A drone's 2.8 kg battery is lowered by hand onto a flat tray, and one of these parts at each end must guide it in and stop it sliding lengthwise. From the battery's middle and the tray's top (z = 0), the battery's ends lie at 102.5 mm with a soft pad squeezed to 1.5 mm between battery and part, the battery is 90 mm wide, two M3 screws go down through the tray at x = 115 mm, 25 mm either side of the centreline, and a deck overhead, with a bay 220 mm long cut in it for the battery, begins at z = 37.5. A 3 g jolt along the battery gives 82 N; 200 parts are needed a year.

An angle with its foot turned away from the battery suits the load, since a push then presses the foot onto the tray. The foot is 17 mm long with two 3.4 mm holes 11 mm behind the face.

The upright is 60 mm wide and 1.5 mm thick. If the whole 82 N acted 13 mm up, where the straight part ends, the stress at the foot would be 82 x 13 / 22.5 = 47 MPa, against a yield of about 190.

Above 13 mm the strip leans outward by 30 degrees. At its top, 26.5 mm up, the face stands 7 mm further out, so a battery put in by feel finds its way between the two.

The blank is laser-cut and bent. 5052-H32 takes the 1.5 mm inside radius at the foot, where harder 6061-T6 could crack. Tumbling takes off the sharp edges.

CAD program (CadQuery, mm):

```python
"""Battery stop. x = 0 is the face towards the battery, 104 mm from the battery's middle; z = 0 is the tray's top."""

import math

import cadquery as cq

TRAY_SCREWS = (230, 50)
STOP_T = 1.5
STOP_W = 60
STOP_FOOT = 17
STOP_H = 13
STOP_X = 104
STOP_FLARE, STOP_FLARE_R, STOP_FLARE_L = 30, 3, 13  # the stops open wider than the bay, and steer the pack in
M3_HOLE = 3.4
STOP_HOLES = [(TRAY_SCREWS[0] / 2 - STOP_X, k * TRAY_SCREWS[1] / 2) for k in (-1, 1)]


def flared(inner, thickness, foot):
    """The section of a strip that rises from foot and bends outward, on the radius inner, at the top of a battery stop."""
    outer = inner + thickness
    flare = math.radians(STOP_FLARE)

    def bend(radius, angle, length=0):
        return (
            STOP_T + STOP_FLARE_R - radius * math.cos(angle) + length * math.sin(angle),
            STOP_H + radius * math.sin(angle) + length * math.cos(angle),
        )

    return (
        cq.Workplane("XZ")
        .moveTo(bend(inner, 0)[0], foot)
        .lineTo(*bend(inner, 0))
        .threePointArc(bend(inner, flare / 2), bend(inner, flare))
        .lineTo(*bend(inner, flare, STOP_FLARE_L))
        .lineTo(*bend(outer, flare, STOP_FLARE_L))
        .lineTo(*bend(outer, flare))
        .threePointArc(bend(outer, flare / 2), bend(outer, 0))
        .lineTo(bend(outer, 0)[0], foot)
        .close()
    )


stop = (
    flared(STOP_FLARE_R, STOP_T, 0)
    .extrude(STOP_W / 2, both=True)
    .union(cq.Workplane("XY").box(STOP_FOOT, STOP_W, STOP_T, centered=(False, True, False)))
)
for corner, radius in ((STOP_T, STOP_T), (0, 2 * STOP_T)):
    stop = stop.edges("|Y").edges(cq.selectors.NearestToPointSelector((corner, 0, corner))).fillet(radius)

result = stop.cut(cq.Workplane("XY").pushPoints(STOP_HOLES).circle(M3_HOLE / 2).extrude(STOP_T))
```
